Mount a machine's electrics, 7 kg at 220 V and 24 V, on one board in its cabinet. They face the locked rear; the unlocked front must show nothing live. All mains terminals are finger-safe (IP20).

Datum: the cabinet's floor, midway between two 20 mm square uprights at x ±225, which stand behind the board and are drilled for M5 at z 55 and 600.

Fixing points on the back, M4 x 10 screws through 1 to 2 mm:
- drives: x 50/110/170, z 449/621
- supply: x -25, z 454/616
- valve: x 69/191, z 90
- two rails: x ±180, z 210/360

A circuit board's pillars have M3 studs, 6 long, at x -190/-90, z 500/560.

Leads pass under the board up to z 13 and over it from z 645. The cabinet is 720 wide inside. Thirty boards a year.

If the board itself insulates, a loose wire can't make it live. I use phenolic laminate, which also stands the drives' warmth and holds a thread. It is routed to 500 x 616, then drilled and tapped.

The thickness of 15 lets every equipment thread be blind. The M4 threads are 10.2 deep and their drill points end 13.3 deep, so 1.7 mm stay closed. Only the four mounting screws go right through, and they are bolted to the steel uprights. The M3 threads for the circuit board are 8 deep.

The width of 500 reaches 25 mm past the uprights' centres, enough round the 5.5 mm mounting holes. It leaves 110 mm open at each side, where a hand can reach round from the front; there only the finger-safe terminals keep it off the mains. The board stands from z 18 to 634, so leads pass below and above it without rubbing on its edges.

CAD program (CadQuery, mm):

```python
"""Electrical board. Here z counts from the ground, 160 below the cabinet's floor."""

import cadquery as cq

SIDES = (-1, 1)
PITCH = {3: 0.5, 4: 0.7, 5: 0.8, 6: 1, 8: 1.25, 12: 1.75}
CORE = {3: 2.5, 4: 3.3, 5: 4.2, 6: 5, 8: 6.8, 12: 10.2}
CLEAR = {3: 3.4, 4: 4.5, 5: 5.5, 6: 6.6, 8: 9}
PANEL = (500, 616, 15)
PANEL_Z = 486
UPRIGHT_X = 225
PANEL_SCREW_Z = (215, 760)
DIN_Z = (520, 370)
DIN_SCREW_X = (-180, 180)
DRIVE, DRIVE_X, DRIVE_Z = (42, 160, 130), (170, 110, 50), 695
DRIVER_SUPPLY, DRIVER_SUPPLY_X = (65, 150, 40), -25
PCB_AT = (-140, 690)
PCB_HOLES = [(sx * 50, sy * 30) for sx in SIDES for sy in SIDES]
DUMP_VALVE, DUMP_VALVE_AT = (110, 40, 50), (130, 250)


def tapped(body, size, depth, points):
    """Blind threads, drilled three pitches deeper."""
    core = CORE[size]
    drill = depth + 3 * PITCH[size]
    hole = (
        cq.Workplane("XY")
        .polyline([
            (0, 0),
            (size / 2, 0),
            (size / 2, -depth),
            (core / 2, -depth),
            (core / 2, -drill),
            (0, -drill - 0.3 * core),
        ])
        .close()
        .revolve(360, (0, 0, 0), (0, 1, 0))
    )
    for x, z in points:
        body = body.cut(hole.translate((x, 0, z)))
    return body


DRIVE_SCREWS = [(x, DRIVE_Z + s * (DRIVE[1] / 2 + 6)) for x in DRIVE_X for s in SIDES]
SUPPLY_SCREWS = [(DRIVER_SUPPLY_X, DRIVE_Z + s * (DRIVER_SUPPLY[1] / 2 + 6)) for s in SIDES]
DUMP_SCREWS = [(DUMP_VALVE_AT[0] + s * (DUMP_VALVE[0] / 2 + 6), DUMP_VALVE_AT[1]) for s in SIDES]
PANEL_BOLTS = [(s * UPRIGHT_X, z) for s in SIDES for z in PANEL_SCREW_Z]
DIN_SCREWS = [(x, z) for x in DIN_SCREW_X for z in DIN_Z]
PCB_POSTS = [(PCB_AT[0] + x, PCB_AT[1] + z) for x, z in PCB_HOLES]

w, h, t = PANEL
# its back lies on y = 0
board = cq.Workplane("XZ", origin=(0, 0, PANEL_Z)).rect(w, h).extrude(t)
board = board.cut(cq.Workplane("XZ").pushPoints(PANEL_BOLTS).circle(CLEAR[5] / 2).extrude(t))
board = tapped(board, 4, 10.2, DRIVE_SCREWS + SUPPLY_SCREWS + DUMP_SCREWS + DIN_SCREWS)
board = tapped(board, 3, 8, PCB_POSTS)

result = board
```
